Two driven wheels move a small robot chair indoors. This hub joins a bought rubber tyre to the gear motor's shaft. Datum: gearhead face, distances outward along the shaft.
- Shaft 6 across, ending at 20, with an M3 thread in its end. A 3 mm slotted spring pin, 14 long, is pressed across through it at 8; its free ends open to as much as 3.5.
- Screw heads stand up to 4.4 from the face, the nearest 19 from the axis; a 12 mm boss stands up to 3.
- Tyre: 100 outside, 14 wide, from 7 to 21. It is stretched onto a 45 seat, 8 wide, between 50 flanges.
- Torque up to 1.1 N m either way; radial load 30 N, for a moment 100 N.
- The tyre must not creep round, and the wheel must come off with one hand tool.
- 60 a year.

At 60 a year a mould doesn't pay, so the hub is printed in PETG, outer face down. The inner flange rises from the tyre seat at 45 degrees and prints without support.

Torque goes through the cross pin into a slot 3.8 mm wide in an 18 mm boss. At 1.1 N m each end of the pin presses with about 1,100 / (2 × 5) = 110 N. The pin is round and the slot's wall flat, and the play between them lets the pin turn until only its tips touch. Each tip beds in until 110 / 50 = 2.2 mm² carries it at PETG's yield of some 50 MPa. In the 3.8 mm slot, a 3 mm pin turns by 0.4 / 7 = 0.06 rad. The groove is then a wedge 2.5 mm long, at the tip 2.5 × 0.06 = 0.15 mm deep and 1.3 mm wide, with an area of 2/3 × 2.5 × 1.3 = 2.2 mm². It only adds that much play. The slot is open towards the motor and has a 45 degree lead-in, for the wheel to slide on over the pin. The pin's free ends open to as much as 3.5 mm. A slot of 3.3 mm, sized for the pin's 3 mm in the shaft, would be up to 0.2 mm too narrow for them and could jam; 3.8 mm leaves them at least 0.3 mm of play.

A 4 mm web rests on the shaft's end, and one countersunk M3 screw through it holds the wheel. The boss ends 4.5 mm from the gearhead face, clear of the 3 mm motor boss.

Twenty-four small ribs across the seat bite into the tyre and stop it creeping. Five spokes tie boss to rim behind the web, with 9 mm holes between them.

The part in CadQuery (millimetres):

```python
"""Wheel hub. z = 0 is its outer face, 24 from the gearhead face, and z runs towards the motor."""

import cadquery as cq

TYRE_INSET = 3
SHAFT_D = 6
SHAFT_LENGTH = 20
DRIVE_PIN_D, DRIVE_PIN_LENGTH, DRIVE_PIN_Z = 3, 14, 8  # ISO 8752 spring pin, pressed into the shaft
DRIVE_PIN_FREE = 3.5  # the most that its ends open to outside the shaft
PLATE_HOLE = 3.4
HUB_D, RIM_D, HUB_WIDTH, HUB_WEB, HUB_PLAY, SPOKES = 50, 45, 16.6, 4, 0.3, 5
BOSS_D, BOSS_LENGTH, RIM_RIBS, RIB_D = 18, 19.5, 24, 1.8  # the ribs key the tyre to the rim


def rim_line(size=1):
    """The tyre's seat between the two flanges, from the outer face inward."""
    flange, bed = size * HUB_D / 2, size * RIM_D / 2
    return [(flange, TYRE_INSET), (flange, TYRE_INSET + 1.6), (bed, TYRE_INSET + 1.6), (bed, HUB_WIDTH - 4), (flange, HUB_WIDTH - 1.5), (flange, HUB_WIDTH)]


inner = RIM_D / 2 - 2.5
hub = (
    cq.Workplane("XZ")
    .polyline([(0, 0), (HUB_D / 2 - 2, 0), (HUB_D / 2, 2), *rim_line(), (inner, HUB_WIDTH), (inner, HUB_WEB),
               (BOSS_D / 2, HUB_WEB), (BOSS_D / 2, BOSS_LENGTH), (0, BOSS_LENGTH)])
    .close()
    .revolve(360, (0, 0), (0, 1))
)
ribs = (
    cq.Workplane("XY", origin=(0, 0, HUB_WEB))
    .polarArray(RIM_D / 2, 0, 360, RIM_RIBS)
    .circle(RIB_D / 2)
    .extrude(HUB_WIDTH - HUB_WEB - 2)
)
spokes = cq.Workplane("XY").polarArray(14.5, 90, 360, SPOKES).rect(13, 2).extrude(HUB_WIDTH - 3)
holes = cq.Workplane("XY").polarArray(14.5, -90, 360, SPOKES).circle(4.5).extrude(HUB_WEB)
hub = hub.union(ribs).union(spokes).cut(holes)

hub = (
    hub.faces(">Z").workplane(origin=(0, 0, 0))
    .cskHole(SHAFT_D + HUB_PLAY, SHAFT_D + 1.4, 90, depth=BOSS_LENGTH - HUB_WEB)
)

slot_width, slot_length = DRIVE_PIN_FREE + HUB_PLAY, DRIVE_PIN_LENGTH + 2 * HUB_PLAY
slot = (
    cq.Workplane("XY", origin=(0, 0, HUB_WEB + SHAFT_LENGTH - DRIVE_PIN_Z - DRIVE_PIN_D / 2 - 0.5))
    .rect(slot_width, slot_length)
    .extrude(BOSS_LENGTH)
)
lead_in = (  # lead-in for the pin
    cq.Workplane("XY", origin=(0, 0, BOSS_LENGTH))
    .rect(slot_width + 1.2, slot_length + 1.2)
    .workplane(offset=-1)
    .rect(slot_width - 0.8, slot_length - 0.8)
    .loft()
)
hub = hub.cut(slot).cut(lead_in)

hub = hub.faces("<Z").workplane(origin=(0, 0, 0)).cskHole(PLATE_HOLE, 6.8, 90, depth=HUB_WEB)

result = hub
```
